Each fuse cutout has two conductor clamps, so 60,000 of these upper jaws are needed a year to press one copper or aluminium conductor of 4 to 14 mm into a fixed lower jaw, outdoors, against a pull of 150 N. The lower jaw is 28 mm long and 45 mm across; measured from the axis of its M8 bolt and from its face, it has a groove of 4 mm radius, 1.5 mm deep, 9 mm to one side, one of 7 mm radius, 3.5 mm deep, 12 mm to the other, and at each side edge a notch 3 mm deep and 10.6 mm long that reaches in to 16.5 mm. The 16 mm washer under the nut must stay square to the bolt and can stand at most 20 mm above the face.

Only one groove is filled at a time, so the jaw has to tip and still press hard. Its two grooves match those below. With the jaws 0.5 mm apart they leave 3.5 and 7.5 mm, so even a 4 or an 8 mm conductor is gripped.

A heel on each side edge stands in the lower jaw's notch. The heel opposite the conductor is the fulcrum, and a 14 mm conductor tips the jaw by 6.5 mm in 33, or 11 degrees. The back therefore carries a rocker of 15 mm radius, on which the washer stays square. The bolt's slot flares from 10 to 16 mm, so the tipped jaw does not bend the bolt.

The jaw is 13 mm high at the bolt, where bending is greatest, and falls away toward the rim to save brass. At 60,000 a year a gravity die suits this simple shape, with 2 degrees of draft. Tin plating makes the brass fit for aluminium conductors.

The part in FreeCAD (millimetres):

```python
"""Clamp keeper."""

import FreeCAD as App
import Part
from FreeCAD import Vector
from math import pi, radians, sqrt, tan

BOLT_HOLE = 9
CLAMP_L = 28
CLAMP_W = 45
CLAMP_CORNER = 8
KEEPER_H = 13
DIE_DRAFT = 2
KEEPER_RIM_H, KEEPER_WAIST_H, KEEPER_TOP_H, KEEPER_WAIST, KEEPER_TOP = 2.5, 7.5, 11, (25, 37), (20, 24)
HEEL_L = 10
HEEL_T = 3
HEEL_H = 3.5
HEEL_ROUND = 1
ROCKER_R, ROCKER_L, ROCKER_SLOT = 15, 17, (10, 16)  # the keeper tips up to 11 degrees onto a heel, under a washer that stays square
GROOVES = [(-9, 4, 1.5), (12, 7, 3.5)]  # place, radius and depth, for conductors of 4 to 8 and 8 to 14 mm

X_AXIS = Vector(1, 0, 0)
Z_AXIS = Vector(0, 0, 1)
SLOPE = tan(radians(DIE_DRAFT))


def conductor_grooves(side):
    """The grooves of the jaw that lies above (1) or below (-1) its face."""
    return [
        Part.makeCylinder(radius, 2 * CLAMP_L, Vector(side * CLAMP_L, y, side * (depth - radius)), Vector(-side, 0, 0))
        for y, radius, depth in GROOVES
    ]


def keeper_rib(outline, length):
    """A rib across the keeper, whose sides lean in from the jaw's face."""
    x, y, height = length / 2, CLAMP_W / 2, 2 * KEEPER_H
    lean = height * SLOPE
    half = Part.makeWedge(-x, 0, -y, -y + lean, -x + lean, x, height, y, y - lean, x - lean)
    upper = half.rotated(Vector(), X_AXIS, 90)
    lower = half.rotated(Vector(), X_AXIS, -90)
    prism = outline.extrude(Vector(2 * length, 0, 0)) if outline.ShapeType == "Face" else outline
    return upper.fuse(lower).common(prism)


def leaning_bar(length, width):
    """A bar as high as the rim, whose two ends lean in."""
    x, y, lean = length / 2, -width / 2, KEEPER_RIM_H * SLOPE
    corners = [
        Vector(-x, y, 0),
        Vector(x, y, 0),
        Vector(x - lean, y, KEEPER_RIM_H),
        Vector(-x + lean, y, KEEPER_RIM_H),
    ]
    return Part.Face(Part.makePolygon(corners + corners[:1])).extrude(Vector(0, width, 0))


def rounded_rectangle(length, width, radius, z):
    """The wire of a rectangle with round corners, at height z."""
    x, y = length / 2 - radius, width / 2 - radius
    arcs = []
    for i, (cx, cy) in enumerate([(x, y), (-x, y), (-x, -y), (x, -y)]):
        circle = Part.Circle(Vector(cx, cy, z), Z_AXIS, radius)
        arcs.append(Part.ArcOfCircle(circle, i * pi / 2, (i + 1) * pi / 2))
    edges = []
    for arc, following in zip(arcs, arcs[1:] + arcs[:1]):
        edges.append(arc.toShape())
        edges.append(Part.LineSegment(arc.EndPoint, following.StartPoint).toShape())
    return Part.Wire(edges)


def slot(length, width, z):
    """The wire of a slot along y, at height z."""
    x, y = width / 2, (length - width) / 2
    a, b, c, d = Vector(x, -y, z), Vector(x, y, z), Vector(-x, y, z), Vector(-x, -y, z)
    return Part.Wire([
        Part.LineSegment(a, b).toShape(),
        Part.Arc(b, Vector(0, length / 2, z), c).toShape(),
        Part.LineSegment(c, d).toShape(),
        Part.Arc(d, Vector(0, -length / 2, z), a).toShape(),
    ])


# ends in two heels
side = CLAMP_W / 2
heel = side - HEEL_T
heel_top = heel - HEEL_H * SLOPE
points = [
    Vector(-HEEL_L, y, z)
    for y, z in [
        (-side, -HEEL_H),
        (-heel, -HEEL_H),
        (-heel_top, 0),
        (heel_top, 0),
        (heel, -HEEL_H),
        (side, -HEEL_H),
        (side, KEEPER_TOP_H),
        (-side, KEEPER_TOP_H),
    ]
]
back = Part.Face(Part.makePolygon(points + points[:1])).extrude(Vector(2 * HEEL_L, 0, 0))
top_edges = [e for e in back.Edges if abs(e.CenterOfMass.x) < 0.001 and e.CenterOfMass.z > KEEPER_TOP_H - 0.001]
back = back.makeFillet(CLAMP_CORNER, top_edges)
heel_edges = [e for e in back.Edges if abs(e.CenterOfMass.x) < 0.001 and e.CenterOfMass.z < -HEEL_H + 0.001]
back = back.makeFillet(HEEL_ROUND, heel_edges)

# under the washer
half_chord = sqrt(ROCKER_R**2 - (KEEPER_WAIST_H - KEEPER_H + ROCKER_R) ** 2)
start = Vector(-ROCKER_L, -half_chord, KEEPER_WAIST_H)
end = Vector(-ROCKER_L, half_chord, KEEPER_WAIST_H)
rocker = Part.Face(Part.Wire([
    Part.Arc(start, Vector(-ROCKER_L, 0, KEEPER_H), end).toShape(),
    Part.LineSegment(end, start).toShape(),
]))

# rim, with conical corners
lean = KEEPER_RIM_H * SLOPE
x, y = CLAMP_L / 2 - CLAMP_CORNER, CLAMP_W / 2 - CLAMP_CORNER
corners = []
for i, (cx, cy) in enumerate([(x, y), (-x, y), (-x, -y), (x, -y)]):
    center = Vector(cx, cy, 0)
    corner = Part.makeCone(CLAMP_CORNER, CLAMP_CORNER - lean, KEEPER_RIM_H, center, Z_AXIS, 90)
    corners.append(corner.rotated(center, Z_AXIS, 90 * i))
lengthwise = leaning_bar(CLAMP_L, 2 * y)
crosswise = leaning_bar(CLAMP_W, 2 * x).rotated(Vector(), Z_AXIS, 90)
rim = lengthwise.multiFuse([crosswise] + corners).removeSplitter()

sections = [rounded_rectangle(CLAMP_L - 2 * lean, CLAMP_W - 2 * lean, CLAMP_CORNER - lean, KEEPER_RIM_H)]
for z, size in [(KEEPER_WAIST_H, KEEPER_WAIST), (KEEPER_TOP_H, KEEPER_TOP)]:
    sections.append(rounded_rectangle(*size, CLAMP_CORNER, z))
body = Part.makeLoft(sections, True, False, False, 8)

keeper = rim.fuse(body).removeSplitter()
keeper = keeper.multiFuse([keeper_rib(back, HEEL_L), keeper_rib(rocker, ROCKER_L)]).removeSplitter()
keeper = keeper.cut(conductor_grooves(1))
bolt_slot = Part.makeLoft(
    [slot(length, BOLT_HOLE + 2 * z * SLOPE, z) for z, length in zip((0, KEEPER_H), ROCKER_SLOT)], True
)
keeper = keeper.cut(bolt_slot)

result = keeper.removeSplitter()
Part.show(result)
```
